Hold a 21 mm cable conduit clear of a robot's turret, on its way up to the shoulder motor.

- Datum: the turret's axis and the level 180 mm above the floor; y outward, z up.
- Mounting: a milled vertical pad that faces rearward, reaching out to y 186, z 23 to 41. Two M5 threads at y 160 and 178, both at z 35, 11 mm deep.
- The conduit's holder is a bought clip with an M5 foot. Its screw must be at y 204, z 84, on the pad's plane.
- Load: conduit and leads weigh under 1 kg, but someone may pull on the clip with 200 N in any direction.
- Spatter and knocks.
- 300 robots a year, one each.

Pad and clip share one plane, so a flat plate joins them without a fold. It is laser-cut from 5 mm S355 and painted.

The hardest pull is square to the plate. From the clip to the pad's upper edge is 84 - 41 = 43 mm, so 200 N makes 8.6 N m. The plate is 92 mm wide there, but the pad backs only the 36 mm from y 150 to 186. On that strip alone, 36 × 5² / 6 = 150 mm³, and the bending stress is 57 MPa. The clip sits 36 mm outward of the strip's middle, so the pull also twists it with 7.2 N m, which adds 26 MPa of shear. Together that is about 73 MPa, a fifth of the steel's yield of 355 MPa. The two M5 screws see about 0.7 kN each from prying, which is little for them.

The outline spans 92 x 98 mm. Its lower inner corner is cut away, and both outer corners are bevelled so that nothing sharp stands out from the turret. All four holes are 5.5 mm: two for the pad, one for the clip and a spare near the lower outer corner.

CAD program (CadQuery, mm):

```python
"""Cable bracket, drawn lying flat: x is the brief's y, y is its z, and the face at z = 5 lies on the pad."""

import cadquery as cq

BRACKET_THICK = 5
BRACKET_SIDE = [(150, 26), (176, 26), (176, 8), (228, 8), (242, 20), (242, 92), (228, 106), (150, 106)]  # y, z
BRACKET_CLIP = (204, 84)
BRACKET_SPARE = (226, 22)
BRACKET_TAPS = [(y, 35) for y in (160, 178)]

result = (
    cq.Workplane("XY")
    .polyline(BRACKET_SIDE)
    .close()
    .extrude(BRACKET_THICK)
    .edges("|Z")
    .fillet(2)
    .faces(">Z")
    .workplane(origin=(0, 0, BRACKET_THICK))
    .pushPoints([*BRACKET_TAPS, BRACKET_CLIP, BRACKET_SPARE])
    .hole(5.5)
)
```
